Each end of a tracked pool robot needs a skid under its steel lid, to take the scrapes when the robot is dragged over a pool's edge. Take x along the robot from its centre, y across and z up from the floor. The lid's underside is at z = 32 and its end at x = 202. It offers M4 threads, 3 mm deep, at x = 193, y = ±88. Two pan-head screws at x = 193, y = ±50 stand out below it; their heads are 8 mm across and 3.5 mm high, and must stay within reach. The tracks turn about an axle at x = 138, z = 92, and their fins must meet a wall first, so keep within 89 mm of that axle. Leave 15 mm free above the floor. Half the robot's weight, 103 N, may rest on the skid. It sees sun and pool water. 4,000 a year.

A flat bar 244 mm long and 4 mm thick lies against the lid, with a lug 3 mm thick and 7 mm tall near each end to take the scraping. The lugs end at z = 21, which leaves 6 mm over the free height asked for.

The front face slopes back towards the floor, from x = 201 at the lid to 189.5 at the lugs' tips. So every corner stays within 87.7 mm of the axle and the fins touch a wall first.

Two countersunk M4 screws hold the bar with their heads sunk. Two through holes of 8.6 mm let the lid's own screw heads sit inside the 4 mm thickness, where a driver still reaches them.

I mould it in ASA, which stands sun and pool water. The mould parts at the face that lies on the lid, and the walls have 1° of draft.

The part in FreeCAD (millimetres):

```python
"""Bumper bar. A skid under the end of the lid, with a lug at each end."""

import math
import FreeCAD as App
import Part
from FreeCAD import Vector

AXLE_X, AXLE_Z = 138, 92
HOOD_X = 207
LATCH_Y = 88
BUMPER_L, BUMPER_BACK_X, BUMPER_T, LUG_T, LUG_H = 244, 184, 4, 3, 7
CLIMB_R = 87.7  # all that lies low at the ends stays within this radius of the axles, so that the fins meet a wall first
LID_Z = 32
END_SCREW_X = 193
END_SCREWS = [(e * END_SCREW_X, s * 50) for e in (-1, 1) for s in (-1, 1)]
BUMPER_SCREWS = [(e * END_SCREW_X, s * LATCH_Y) for e in (-1, 1) for s in (-1, 1)]
TIE_HOLE = 4.5
TIE_SINK = 9.2


def lean(height, draft):
    """How far a wall of this height leans at this draft."""
    return abs(height) * math.tan(math.radians(draft))


def slab(x, y, z0, z1, draft):
    """A bar that reaches to +-x, and to +-y at z0, and narrows in y towards z1."""
    y1 = y - lean(z1 - z0, draft)
    points = [Vector(-x, -y, z0), Vector(-x, y, z0), Vector(-x, y1, z1), Vector(-x, -y1, z1)]
    return Part.Face(Part.makePolygon(points + points[:1])).extrude(Vector(2 * x, 0, 0))


def peg(d, z0, z1, draft=0.6):
    """A round boss or core pin, d across at z0, that narrows towards z1."""
    return Part.makeCone(d / 2, d / 2 - lean(z1 - z0, draft), z1 - z0, Vector(0, 0, z0))


def climb_x(z):
    """How far a piece may reach at this height."""
    return AXLE_X + math.sqrt(CLIMB_R ** 2 - (AXLE_Z - z) ** 2)


sole, tip, half = LID_Z - BUMPER_T, LID_Z - BUMPER_T - LUG_H, BUMPER_L / 2

bar = slab(HOOD_X, half, LID_Z, sole, 1)
lug = slab(HOOD_X, LUG_T / 2, sole, tip, 1)
bar = bar.multiFuse([lug.translated(Vector(0, y, 0)) for y in (LUG_T / 2 + 0.5 - half, half - LUG_T / 2 - 0.5)])

outline = [
    (BUMPER_BACK_X + 0.5, tip),
    (climb_x(tip), tip),
    (climb_x(sole), sole),
    (climb_x(LID_Z - 1), LID_Z - 1),
    (climb_x(LID_Z - 1), LID_Z),
    (BUMPER_BACK_X, LID_Z),
]
points = [Vector(x, -half - 1, z) for x, z in outline]
profile = Part.Face(Part.makePolygon(points + points[:1]))
bar = bar.common(profile.extrude(Vector(0, 2 * (half + 1), 0))).removeSplitter()

for x, y in END_SCREWS:  # room for the heads of the lid's screws
    if x > 0:
        bar = bar.cut(peg(8.6, sole, LID_Z).translated(Vector(x, y, 0)))

sink_depth = (TIE_SINK - TIE_HOLE) / 2  # 90 degree countersink
for x, y in BUMPER_SCREWS:
    if x > 0:
        bar = bar.cut(Part.makeCylinder(TIE_HOLE / 2, BUMPER_T, Vector(x, y, sole)))
        bar = bar.cut(Part.makeCone(TIE_SINK / 2, TIE_HOLE / 2, sink_depth, Vector(x, y, sole)))

result = bar.removeSplitter()
Part.show(result)
```
